Design the carrying handle for a bench vacuum pump that one person lifts.
- It stands on the flat top of an aluminium bracket. Two M5 threads, 93 mm apart, run through the 10 mm thick deck.
- Lifting load: 225 N straight up, shared by the two fixing points.
- It must take the fingers of one hand and not cut into them.
- The fixings must stay tight for the pump's whole life, though the bracket is warm for hours every day.
- Measured from the line through the threads, the bracket's edge is 21 mm to one side and a nameplate starts 11 mm to the other.
- The storage shelf leaves 90 mm above the bracket.
- Oily hands, rooms up to 40 °C.
- Quantity: 3,000 a year.

Glass-filled nylon stays comfortable to hold on a warm pump, and a mould forms the grip and both legs in one shot. Its weakness is creep: a screw that clamps nylon slackens. So each leg is cored right through for an 8 mm steel spacer, 30 mm long, and the screw clamps only washer, spacer and bracket.

The nylon is then loaded only during a lift. Each leg hangs from the ring of its washer that overlaps the ledge, about 26 mm²: 112 N / 26 mm² is 4.3 MPa.

The opening is about 100 mm long and 31 mm high, because a large man's hand is about 95 mm across. Legs on threads 93 mm apart would leave only 78 mm between them, too short by some 17 mm. So the handle is 130 mm long, and the bracket's designer is asked to move the threads from 93 to 115 mm apart. The bracket is 134 mm wide and has room for this, but its holes for the oil case's screws would end less than 1 mm from the new threads, so the bracket's designer is also asked to drill and tap them 1 mm shallower. That leaves 1.6 mm of metal between them, and 13 mm of thread for case screws that reach 12.2 mm in. The handle fits only a bracket with both changes. A solid bar 10 mm deep would sink and cool slowly. Two slots from below leave a 3.5 mm skin and three ribs about 3 mm wide, rounded where the fingers press. The screws sit in 11 mm deep wells, so the heads stay below the hand. At 18 mm wide, the handle clears the nameplate by 2 mm. Outer faces and cores have 0.6° of draft.

The model, in build123d:

```python
"""Handle."""

from build123d import *

HANDLE_W = 18
HANDLE_L = 130  # leaves 100 mm between the legs for a large hand, and needs the bracket's threads 115 mm apart
HANDLE_H = 41
HANDLE_LEG = 15
HANDLE_BAR = 10
HANDLE_SINK = 11
HANDLE_Y = (HANDLE_L - HANDLE_LEG) / 2
SPACER_D, SPACER_L = 8, HANDLE_H - HANDLE_SINK  # right through the legs, so that the screws clamp steel only
GRIP_R, GRIP_SLOT, GRIP_PITCH = 1.2, 4, 7  # three rounded ribs under the bar


def handle_hollow(under=HANDLE_H - HANDLE_BAR):
    """The finger opening, the slots under the bar and the cored legs."""
    with BuildPart() as p:
        for width, count, height in ((2 * HANDLE_W, 1, under), (GRIP_SLOT + 0.6, 2, HANDLE_H - 3.5)):
            with BuildSketch(), GridLocations(GRIP_PITCH, 0, count, 1):
                Rectangle(width, HANDLE_L - 2 * HANDLE_LEG)
            extrude(amount=height, taper=0.6)
        for d, height in ((SPACER_D, SPACER_L), (SPACER_D + 2, SPACER_L - 4)):
            with BuildSketch(), GridLocations(0, 2 * HANDLE_Y, 1, 2):
                Circle(d / 2 + 0.4)
            extrude(amount=height, taper=0.6)
    return p.part


with BuildPart() as p:
    with BuildSketch():
        RectangleRounded(HANDLE_W, HANDLE_L, 2)
    extrude(amount=HANDLE_H, taper=0.6)
    fillet(p.edges().group_by(Axis.Z)[-1], 1)
    add(handle_hollow(), mode=Mode.SUBTRACT)
    fillet(p.edges().filter_by(Axis.Y).filter_by_position(Axis.Z, HANDLE_H - HANDLE_BAR - 0.1, HANDLE_H - HANDLE_BAR + 0.1), GRIP_R)
    with BuildSketch(Plane.XY.offset(HANDLE_H - HANDLE_SINK)), GridLocations(0, 2 * HANDLE_Y, 1, 2):
        Circle(5.5)
    extrude(amount=HANDLE_SINK, taper=-1, mode=Mode.SUBTRACT)

result = p.part
```
